- A long shaft that carries the last axis's drive through a robot's forearm, inside another turning tube.
- Datum: the rear face of its gear. The gear's hub is 30 mm long, with a 25 mm spline of 23 teeth, module 1, and must stay put lengthways.
- Rear bearing: 20 × 32 × 7 mm, from −11 to −4 mm.
- Front: the wrist's shaft plugs in with a 20 mm spline of 18 teeth, module 1, from 986 to 1,005 mm. It must slide apart for service.
- A lip seal for a 25 mm shaft runs on it from 813 to 820 mm. It keeps the wrist's grease from running back into the forearm.
- Surrounding bore: 31 mm up to 813 mm, and 27 mm beyond 831 mm.
- Peak torque 60 N m, top speed about 2,100 rpm. A reducer of 46 to 1 follows.
- Quantity: 400 a year.

At a metre long and 25 mm thick, this shaft could whirl. Over a free span of about 970 mm, a tube with a 16 mm bore has its first critical speed near 3,800 rpm, well above 2,100. A solid bar would reach only about 3,200. So I start from drawn C45 tube and turn just the ends.

At the rear, a hobbed spline takes the gear, between a circlip groove and the step at 30 mm. The hob runs out into a neck of 20.4 mm. That is the weakest section, and 60 N m puts 58 MPa of shear on it. The last 7 mm are ground for the bearing.

The front is broached for the wrist's spline, with a 21 mm groove inside where the broach runs out. Its outside is hardened and ground to 24.95 mm from 795 mm on, for the seal. Left open from end to end, the bore would let grease creep through the 0.25 mm gaps at the sliding spline's roots and back through the tube, past the seal. So a steel plug 16 mm across and 10 mm long closes it behind the groove, from 964 to 974 mm. It is bonded in after hardening and broaching, as the heat would spoil the bond. At peak torque the tube twists by 1.3°, of which the reducer passes on one part in 46.

The model, in CadQuery:

```python
"""J6 drive tube."""

import math
import cadquery as cq

LEAD_IN = 0.5  # chamfer on shaft ends and at the mouths of seats
SPLINE_PLAY = 0.03  # between the flanks, DIN 5480 7H/7h
LIGHT = 0.011  # ISO 286 m5 or k5 on a bearing's shaft seat, and M6 in its bore; each bearing's clearance class leaves it play after these fits


def polar(radius, angle):
    return radius * math.cos(math.radians(angle)), radius * math.sin(math.radians(angle))


class Teeth:
    """Involute teeth of 20 degrees, from z0 to z1, one of them on +x. backlash: how much thinner each is than half the pitch."""

    def __init__(self, module, count, z0, z1, backlash):
        self.module = module
        self.count = count
        self.z0 = z0
        self.z1 = z1
        self.backlash = backlash


def spline(d, z0, z1):
    return Teeth(1, d - 2, z0, z1, SPLINE_PLAY / 3)


SEAT_20 = 20 + LIGHT
TUBE_SPLINE = spline(25, -4, 18)
TUBE_SOCKET = spline(20, 983, 1005)

# (diameter, z) up the outside
OUTSIDE = [
    (SEAT_20 - 2 * LEAD_IN, -11), (SEAT_20, -11 + LEAD_IN), (SEAT_20, -4),
    (25 - 2 * LEAD_IN, -4), (25, -4 + LEAD_IN), (25, -1.3),
    (23.9, -1.3), (23.9, 0),
    (25, 0), (25, 18),
    (20.4, 18), (20.4, 30),
    (25, 30), (25, 795),
    (24.95, 795), (24.95, 1005 - LEAD_IN), (24.95 - 2 * LEAD_IN, 1005),
]
# and back down the bore
BORE_TOP = [
    (16 + 2 * LEAD_IN, 1005), (16, 1005 - LEAD_IN), (16, 983),
    (21, 983), (21, 976),
    (16, 976),
]
# steel, bonded in behind the broach's groove; keeps the wrist's grease from passing the seal through the bore
BORE_PLUG = [
    (16, 974 - LEAD_IN), (16 - 2 * LEAD_IN, 974), (0, 974),
    (0, 964), (16 - 2 * LEAD_IN, 964), (16, 964 + LEAD_IN),
]
BORE_FOOT = [(16, -11 + LEAD_IN), (16 + 2 * LEAD_IN, -11)]


def half_tooth(module, count, backlash, radius):
    """Half the angle, in degrees, that an involute tooth fills at that radius."""
    pressure, pitch = math.radians(20), module * count / 2
    here = math.acos(min(1, pitch * math.cos(pressure) / radius))
    return math.degrees((math.pi * module / 2 - backlash) / (2 * pitch) + math.tan(pressure) - pressure - math.tan(here) + here)


def flank_radii(t):
    """Root, foot of the involute, middle and tip."""
    pitch = t.module * t.count / 2
    root, tip = pitch - 1.25 * t.module, pitch + 1.05 * t.module
    foot = pitch * math.cos(math.radians(20))
    return root, foot, (foot + tip) / 2, tip


def hob(t):
    """The gaps between the teeth of a splined shaft."""
    radii = flank_radii(t)
    left, right = (
        [polar(r, way * (180 / t.count - half_tooth(t.module, t.count, t.backlash, r))) for r in radii]
        for way in (1, -1)
    )
    gap = (
        cq.Workplane("XY", origin=(0, 0, t.z0))
        .moveTo(*right[0])
        .lineTo(*right[1])
        .threePointArc(right[2], right[3])
        .threePointArc((radii[-1] + 0.3, 0), left[3])
        .threePointArc(left[2], left[1])
        .lineTo(*left[0])
        .close()
        .extrude(t.z1 - t.z0)
        .val()
    )
    return (
        cq.Workplane("XY")
        .polarArray(0, 180 / t.count, 360, t.count)
        .eachpoint(lambda loc: gap.moved(loc), useLocalCoordinates=True)
    )


def broach(t):
    """The socket for a splined shaft."""
    flank = [(r, half_tooth(t.module, t.count, t.backlash - SPLINE_PLAY, r)) for r in flank_radii(t)]
    socket = cq.Workplane("XY", origin=(0, 0, t.z0))
    for k in range(t.count):
        middle = 360 * k / t.count
        up = [polar(r, middle - half) for r, half in flank]
        down = [polar(r, middle + half) for r, half in flank[::-1]]
        socket = socket.lineTo(*up[0]) if k else socket.moveTo(*up[0])
        socket = (
            socket.lineTo(*up[1])
            .threePointArc(up[2], up[3])
            .lineTo(*down[0])
            .threePointArc(down[1], down[2])
            .lineTo(*down[3])
        )
    return socket.close().extrude(t.z1 - t.z0)


# the plug is drawn as one with the tube
tube = (
    cq.Workplane("XZ")
    .polyline([(d / 2, z) for d, z in OUTSIDE + BORE_TOP + BORE_PLUG + BORE_FOOT])
    .close()
    .revolve(360, (0, 0, 0), (0, 1, 0))
    .cut(broach(TUBE_SOCKET))
    .cut(hob(TUBE_SPLINE))
)

result = tube
```
